When an operator turns a handwheel, an M12 spindle tilts a feeding head by 15 degrees either way and pulls on it with up to 2 kN. The spindle's far end must find its thread between two lugs on the head, each 12 mm thick, 16 mm apart and bored through at 20 mm, and has to swivel there as the head tilts; at one end of the tilt its tip stands only 5.8 mm past the lugs' common axis, 1 mm of that being chamfer. Thirty a year, little lubrication.

Thread and swivel can be one piece: a round bar that turns in both lugs, with the M12 thread straight across its middle. It is 40 mm long, which fills both lugs and the gap between them.

Phosphor bronze suits both jobs, since it slides on the spindle's thread as well as in the lugs. At 19.95 mm it has 0.05 mm of play in the bores. The pressure there is 2,000 / (2 x 12 x 20) = 4 MPa.

The full 20 mm diameter is threaded. At the worst end of the tilt the spindle still fills 10 + 5.8 - 1 = 14.8 mm of it, more than its own diameter. The bar is turned and chamfered by 0.5 mm to enter the lugs, then tapped across in a jig that keeps the thread square to the axis and in the middle. The spindle itself stops it from sliding out.

The model, in build123d:

```python
"""Tilt nut."""

from build123d import *

LEAD = 0.5  # lead-in chamfer
RUN = 0.05  # play of a running fit
TILT_THREAD = 12
TILT_NUT_D = 20
FORK_LUG = 12
HEAD_FORK_GAP = 16
UP = (0, 0, 1)
PLUS_X = (1, 0, 0)
HIGH = (Align.CENTER, Align.CENTER, Align.MAX)
CUT = Mode.SUBTRACT


def spot(at, up=UP, right=None):
    """A place whose z points along up, and its x along right."""
    return Location(Plane(origin=at, z_dir=up, x_dir=right))


def on(up, *points):
    """Places for holes, on a face that looks along up."""
    return Locations(*[spot(p, up) for p in points])


def bore(d, depth, lead=0):
    Cylinder(d / 2, depth, align=HIGH, mode=CUT)
    if lead:
        Cone(d / 2, d / 2 + lead, lead, align=HIGH, mode=CUT)


with BuildPart() as nut:
    Cylinder((TILT_NUT_D - RUN) / 2, HEAD_FORK_GAP + 2 * FORK_LUG)
    chamfer(nut.edges().filter_by(GeomType.CIRCLE), LEAD)
    with on(PLUS_X, (TILT_NUT_D / 2, 0, 0)):
        bore(TILT_THREAD, TILT_NUT_D)

result = nut.part
```
